A tabletop robot's upper body turns on one large ball bearing, 50 x 65 x 7 mm. Design the fixed piece that carries its inner ring.

Heights are from the base's flat top, radii from the turning axis. The bearing occupies 3.5 to 10.5 mm. A fixed shaft's flange lands at 10.5 mm; a round pilot under it, 33.4 mm across, reaches 1.5 mm down and must be centred. The base has a locating ring, 53.8 mm inside and 1 mm high, open for 6 mm at 0°.

Four 2.9 mm screws pass through at radius 20.3 mm, at 45, 135, 240 and 300°. At 90° on the same radius, a 3.15 mm peg rises 3 mm from the base and a 2.95 mm peg comes 3 mm down from the shaft. The turntable's hole, 61 mm across, revolves around the piece below the bearing.

Load: 19 N down and 2 N m of tilt, indoors. We need 20,000 a year.

The bearing must sit true on the base while screws clamp through its middle, so I make a ring with five lugs inside it. At 20,000 a year it is injection moulded in PA6-GF30, which stays stiff under the clamped stack.

The seat is 50 mm across with a wall of about 2.4 mm. Twelve ribs stand 0.15 mm proud, so they still grip when the moulding comes out small. Below the seat a shoulder 1.75 mm wide carries the inner ring and stays clear of the outer one.

The foot is 53.6 mm across and drops into the base's ring with 0.1 mm of room a side. The lugs run the full 10.5 mm height, so the screw force goes straight through them to the base. Four take the screws; the fifth takes both pegs. Their inner flanks, 16.8 mm from the axis at the top, also centre the shaft's pilot.

CAD program (build123d, mm):

```python
"""Bearing support. The base's flat top, from which the brief counts heights, is at z = 14.5 here."""

import math
from build123d import *

draft = 0.6
clear_d = 3.3
crush_rib_r = 0.45  # a seat has its bearing's size, and ribs that still grip when it is moulded at its loosest
base_top_z = 14.5
stack_screw_r, stack_angles, stack_peg_angle = 20.3, (45, 135, 240, 300), 90  # uneven, so that the stack goes together one way only
low_bearing, low_bearing_z = (50, 65, 7), 18  # 6810


def polar(r, angle):
    return r * math.cos(math.radians(angle)), r * math.sin(math.radians(angle))


def ring_of(r, count, first=0):
    return [polar(r, first + 360 * k / count) for k in range(count)]


slope = math.tan(math.radians(draft))
low_top_z = low_bearing_z + low_bearing[2]
stack_screws = [polar(stack_screw_r, angle) for angle in stack_angles]
stack_peg = polar(stack_screw_r, stack_peg_angle)


def turn(points, mode=Mode.ADD, on=Plane.XY):
    """Revolves a half section of (r, z) points about the plane's normal."""
    with BuildSketch(Plane(on.origin, on.x_dir, -on.y_dir)) as half:
        Polygon(*points, align=None)
    revolve(half.sketch, Axis(on.origin, on.z_dir), mode=mode)


def boss(spots, d, root, tip, mode=Mode.ADD, on=Plane.XY):
    """Drafted round posts, d across at their tips. Subtracted, they are cored wells."""
    radii = (d / 2 + abs(tip - root) * slope, d / 2)
    with Locations(*[on.location * Pos(x, y, (root + tip) / 2) for x, y in spots]):
        Cone(*(radii if tip > root else radii[::-1]), abs(tip - root), mode=mode)


def bore(spots, d, start, end, on=Plane.XY, mode=Mode.SUBTRACT):
    """Straight holes."""
    with Locations(*[on.location * Pos(x, y, (start + end) / 2) for x, y in spots]):
        Cylinder(d / 2, abs(end - start), mode=mode)


def cored(spots, d, mouth, end, on=Plane.XY):
    """Deep holes of that mean size, drafted toward the mouth where the core pin leaves."""
    boss(spots, d - abs(end - mouth) * slope, mouth, end, Mode.SUBTRACT, on)


def crush_ribs(spots, root, tip, on=Plane.XY):
    """Round ribs along a seat, each with a lead-in at its tip."""
    way = 1 if tip > root else -1
    bore(spots, 2 * crush_rib_r, root, tip - way, on, Mode.ADD)
    with Locations(*[on.location * Pos(x, y, tip - way / 2) for x, y in spots]):
        Cone(*(crush_rib_r, crush_rib_r - 0.2)[::way], 1)


def crush(d):
    """How far a rib stands out of a seat of that size."""
    return 0.1 if d < 40 else 0.15


def on_shaft(d, count):
    return ring_of(d / 2 + crush(d) - crush_rib_r, count, 180 / count)


with BuildPart() as part:
    seat = low_bearing[0] / 2  # bore of a 6810 bearing
    turn([(seat - 2.35, base_top_z), (seat + 1.8, base_top_z), (seat + 1.75, low_bearing_z), (seat, low_bearing_z), (seat, low_top_z - 0.5), (seat - 0.5, low_top_z), (seat - 2.5, low_top_z)])
    crush_ribs(on_shaft(low_bearing[0], 12), low_bearing_z, low_top_z - 0.6)
    # four lugs for the screws, and one for the pegs of base and shaft
    boss([*stack_screws, stack_peg], 6.8, low_top_z, base_top_z)
    cored([*stack_screws, stack_peg], clear_d, base_top_z, low_top_z)

result = part.part
```
